Wanted: the joint between a drone's landing leg and the rail above it, for the front left leg and, turned half round, the rear right one. Datum: the point where the leg's axis meets the rail's flat, level underside.

- The leg is a 22 mm tube. Going down, it leans outboard and forward: for every 931 mm of drop it moves 164 mm outboard and 326 mm forward.
- The tube ends 7.5 mm below the datum along its axis. It has a 5.5 mm cross hole 32.5 mm below the datum, lying in the leg frame's fore-and-aft plane.
- The rail begins 7 mm outboard of the datum and is 30 mm wide.
- Two M6 bolts come down through the rail 21.9 mm outboard of the datum, one 9.8 mm rearward and one 14.2 mm forward. They reach 13 mm below the rail.
- The leg carries 235 N standing and more at touchdown.
- Outdoors; 600 a year.

The leg arrives at a compound angle, and it meets the rail's level beside the rail, not under it. The joint therefore needs a ring for the tube and a solid lobe to the side for the bolts. Both run parallel to the leg, so a 6061-T6 extrusion gives the whole shape and one slanting saw cut makes the seat for the rail.

The bore is 22.4 mm, which lets a coated tube slide in, with 3.8 mm of wall round it. The lobe is 44 mm wide and reaches 31 mm from the leg's axis. That leaves metal round both M6 threads, which are tapped square to the sawn face, 15 mm deep.

The socket grips the tube down to 45 mm below the rail along its axis. A 5.5 mm cross hole takes the bolt that stops the leg from pulling out or turning. The bolt also carries the leg's upward push, as the tube ends short of the rail: 235 N over two sections of 14.2 mm² is 8 MPa of shear, which leaves ample room for touchdown. The tube's fit in the bore takes the bending.

The model, in CadQuery:

```python
"""Leg socket B. Its origin is the datum; z runs up the leg, x outboard and y rearward, both square to the leg.

The sizes below place leg and rail in the drone, whose x runs left, y back and z up from the ground.
"""

import math
import cadquery as cq

PITCH = {3: 0.5, 4: 0.7, 5: 0.8, 6: 1.0, 8: 1.25, 16: 1.5}
TAP_DRILL = {3: 2.5, 4: 3.3, 5: 4.2, 6: 5.0, 8: 6.8, 16: 14.5}
CLEAR = {3: 3.4, 4: 4.5, 5: 5.5, 6: 6.6}
FRAME_LOW = 580
RAIL_X = 170
RAIL_BOLTS = (200, 224)  # how far the bolts through the rail lie from the drone's middle, fore and aft
GEAR_X, GEAR_Z, GEAR_LEAN, LEG_RAKE = 247, 19, 10, 19
GEAR_D = 22
GEAR_TOE = 406
LEG_BOLT = 570
LEG_SOCKET_LOW = 557
LEG_SOCKET_R, LEG_SOCKET_LOBE, LEG_SOCKET_HALF = 15, 31, 22


def polar(radius, degrees):
    return radius * math.cos(math.radians(degrees)), radius * math.sin(math.radians(degrees))


def tan(degrees):
    return math.tan(math.radians(degrees))


def tapped(thread, length):
    """A tapped hole down from the origin, with the drill's point; the thread is plain, at the major diameter."""
    r, deep = TAP_DRILL[thread] / 2, round(length + 3 * PITCH[thread], 1)
    return (
        cq.Workplane("XZ")
        .polyline([(0, 0), (thread / 2, 0), (thread / 2, -length), (r, -length), (r, -deep), (0, -deep - r / tan(59))])
        .close()
        .revolve(360, (0, 0), (0, 1))
    )


GEAR_COS, GEAR_SIN = polar(1, GEAR_LEAN)
GEAR_PLANE = cq.Plane(origin=(GEAR_X, 0, GEAR_Z), xDir=(0, 1, 0), normal=(GEAR_COS, 0, GEAR_SIN))
LEG_TOP = (FRAME_LOW - GEAR_Z) / (math.cos(math.radians(LEG_RAKE)) * GEAR_COS)


def leg(end, along):
    """In the side frame's own coordinates: z up the leg, x out of the frame's plane."""
    x, y = polar(1, 90 + end * LEG_RAKE)
    return cq.Location(cq.Plane(origin=(end * GEAR_TOE + x * along, y * along, 0), xDir=(0, 0, 1), normal=(x, y, 0)))


def leg_socket_top(end):
    """The underside of the rail, as the socket on that end of a side frame sees it."""
    return (cq.Location(GEAR_PLANE) * leg(end, LEG_TOP)).inverse * cq.Location((0, 0, FRAME_LOW))


end = -1
top = leg_socket_top(end)
low = LEG_SOCKET_LOW - LEG_TOP

socket = (
    cq.Workplane("XY", origin=(0, 0, low))
    .moveTo(0, -LEG_SOCKET_R)
    .lineTo(7, -LEG_SOCKET_R)
    .lineTo(12, -LEG_SOCKET_HALF)
    .lineTo(LEG_SOCKET_LOBE, -LEG_SOCKET_HALF)
    .lineTo(LEG_SOCKET_LOBE, LEG_SOCKET_HALF)
    .lineTo(12, LEG_SOCKET_HALF)
    .lineTo(7, LEG_SOCKET_R)
    .lineTo(0, LEG_SOCKET_R)
    .threePointArc((-LEG_SOCKET_R, 0), (0, -LEG_SOCKET_R))
    .close()
    .extrude(30 - low)
)
socket = socket.edges("|Z").edges(">X").fillet(6)
socket = socket.edges("|Z").edges(">>X[2]").fillet(3)
socket = socket.edges("|Z").edges(">>X[1]").fillet(2)

# bore for the leg
socket = socket.cut(cq.Workplane("XY", origin=(0, 0, low)).circle(GEAR_D / 2 + 0.2).extrude(30 - low))

# top, cut off along the underside of the rail
above = cq.Workplane("XY").box(200, 200, 100, centered=(True, True, False))
socket = socket.cut(above.val().moved(top * cq.Location((RAIL_X, end * sum(RAIL_BOLTS) / 2, 0))))

# bolt through the leg
socket = socket.cut(
    cq.Workplane("XZ", origin=(0, LEG_SOCKET_R, LEG_BOLT - LEG_TOP))
    .circle(CLEAR[5] / 2)
    .extrude(2 * LEG_SOCKET_R + 1)
)

# bolts through the rail
for y in RAIL_BOLTS:
    socket = socket.cut(tapped(6, 15).val().moved(top * cq.Location((RAIL_X, end * y, 0))))

result = socket
```
